The bottom member of a gantry machine's side frame joins four legs, each 200 mm square and 900 long, whose undersides are 270 above the floor. M24 feet stand under them, with pad tops at 70 and spindles that rise to 110. From mid-length, legs and feet are at -2850, -450, 1950 and 2850; 10 mm end plates bring the frame to 5900. Each leg stands centred over its foot, whose pad is 80 mm square and welded on underneath, and brings down about 10 kN when the bridge is above it. Braking pulls along the frame with 8 kN, 1.4 m above the floor.

Also fitted, all but the cladding on the left frame only:
- cladding: M6 on both sides, 140 above the floor, at -2600, -1750, -900, -600, 250 and 1100
- cabinet: M8 on top at 2150 and 2650, 38 toward the tank and 42 away from the centreline
- hose trough: M6 on the tank side, 105 up, at -1925, -1025, -475 and 425
- pipe fitting: two M6 underneath at 1000, 40 apart across
- earth: M5 on top at 1700

It stands in spray; 24 are needed a year.

Legs 200 square and a 200 mm gap from pads to legs call for a 200 x 200 tube. I saw it from S235 hollow section to 5880, which leaves 10 at each end for the end plates.

Legs stand over feet, so only braking bends the tube as a beam. 8 kN over 900 mm legs, shared by eight joints, is 0.9 kN m at each, or about 2 MPa. The weight asks more of the wall. It comes down the tube's sides and crosses the bottom wall to the pad: 5 kN from each side over 55 mm is 275 N m, or about 83 MPa in a wall 10 mm thick and 200 wide. Half the thickness would bear four times that, and S235 yields at 235 MPa. I take 10 mm because it carries this, keeps the frame stiff and gives M6 ten full turns of thread, so cladding, trough and fittings screw straight into the tube without nuts inside a closed section.

The four holes underneath are 25, to let the M24 spindles rise into the tube. Left and right frames use the same drilling pattern, though only the left one needs the cabinet, trough, pipe and earth holes. That keeps one drill jig, but it leaves eleven threads in the right tube without a screw, and open they would let spray in to bare steel. I close them after painting with stainless set screws 10 long, four M8, six M6 and one M5, flush with the wall and in thread sealant. The tube is painted after welding.

The model, in build123d:

```python
"""Sill: the frame's bottom member, about the middle of its tube, 170 above the floor.

Y runs along the frame; on the left frame X points toward the tank.
The constants give places in the whole machine, where the frame's mid-length is at Y = 700.
"""

from build123d import *

X, Y, Z = Vector(1, 0, 0), Vector(0, 1, 0), Vector(0, 0, 1)


def both(v):
    return (-v, v)


def row(count, pitch):
    return tuple((i - (count - 1) / 2) * pitch for i in range(count))


def grid(xs, ys, zs):
    xs, ys, zs = (v if isinstance(v, tuple) else (v,) for v in (xs, ys, zs))
    return [Vector(x, y, z) for x in xs for y in ys for z in zs]


def shift(points, by):
    return [p + by for p in points]


TUBE, TUBE_WALL, CAP = 200, 10, 10
FRAME_X, FRAME_Y, FRAME_LONG = 2690, 700, 5900
SILL_Z = 170
FRONT, BACK = FRAME_Y - FRAME_LONG / 2, FRAME_Y + FRAME_LONG / 2
LEG_Y = (FRONT + TUBE / 2, 250, 2650, BACK - TUBE / 2)
FRAME_EARTH_Y = 2400
FEED_Y = 1700
GUIDE_Y = -50
GUIDE_LONG = 1450
GUIDE_SCREWS, GUIDE_SECTIONS = grid(0, both(450), 105), grid(0, row(2, GUIDE_LONG), 0)
PANEL_Y = (-1050, 950)
PANEL_SCREW_Z = (140, 1280)
PANEL_SCREWS = (-850, 0, 850)
PIPE_ARM_SCREWS = (190, 230)
CABINET_AT = Vector(-FRAME_X + TUBE / 2 - 2, 3100, SILL_Z + TUBE / 2)
CABINET_FEET = grid(both(250), (-60, -140), 0)


def facing(point, out):
    return Location(Plane(origin=point, z_dir=out))


def rod(points, out, d, length, mode=Mode.ADD):
    """Cylinders that stand on the points."""
    with Locations(*[facing(p, out) for p in (points if isinstance(points, list) else [points])]):
        Cylinder(d / 2, length, align=(Align.CENTER, Align.CENTER, Align.MIN), mode=mode)


def bore(points, out, d, depth):
    rod(points, -out, d, depth, Mode.SUBTRACT)


def slab(sketch, normal, span, mode=Mode.ADD):
    """A sketch in (y, z), (x, z) or (x, y), extruded along X, Y or Z over the span."""
    plane = Plane.YZ if normal == X else Plane.XZ if normal == Y else Plane.XY
    extrude(Pos(normal * span[0]) * (plane * sketch), amount=span[1] - span[0], dir=normal, mode=mode)


def hollow(w, h, wall):
    """The section of a cold-formed tube."""
    with BuildSketch() as s:
        RectangleRounded(w, h, 2 * wall)
        RectangleRounded(w - 2 * wall, h - 2 * wall, wall, mode=Mode.SUBTRACT)
    return s.sketch


def moved(place, points):
    return [(place * Pos(p)).position for p in points]


def panel_screws(z):
    return tuple(y + s - FRAME_Y for y in PANEL_Y for s in PANEL_SCREWS), z


with BuildPart() as p:
    slab(hollow(TUBE, TUBE, TUBE_WALL), Y, both(FRAME_LONG / 2 - CAP))
    for s in both(1):
        bore(grid(s * TUBE / 2, *panel_screws(PANEL_SCREW_Z[0] - SILL_Z)), X * s, 6, TUBE_WALL)
    bore(grid(0, tuple(y - FRAME_Y for y in LEG_Y), -TUBE / 2), -Z, 25, TUBE_WALL)
    # The eleven threads from here on serve the left frame; in the right one set screws close them after painting
    bore(shift(moved(Pos(CABINET_AT) * Rot(0, 0, -90), CABINET_FEET), Vector(FRAME_X, -FRAME_Y, -SILL_Z)), Z, 8, TUBE_WALL)
    bore(grid(both((PIPE_ARM_SCREWS[1] - PIPE_ARM_SCREWS[0]) / 2), FEED_Y - FRAME_Y, -TUBE / 2), -Z, 6, TUBE_WALL)
    bore(Vector(0, FRAME_EARTH_Y - FRAME_Y, TUBE / 2), Z, 5, TUBE_WALL)
    bore([at + s + Vector(TUBE / 2, GUIDE_Y - FRAME_Y, -SILL_Z) for at in GUIDE_SECTIONS for s in GUIDE_SCREWS], X, 6, TUBE_WALL)

result = p.part
```
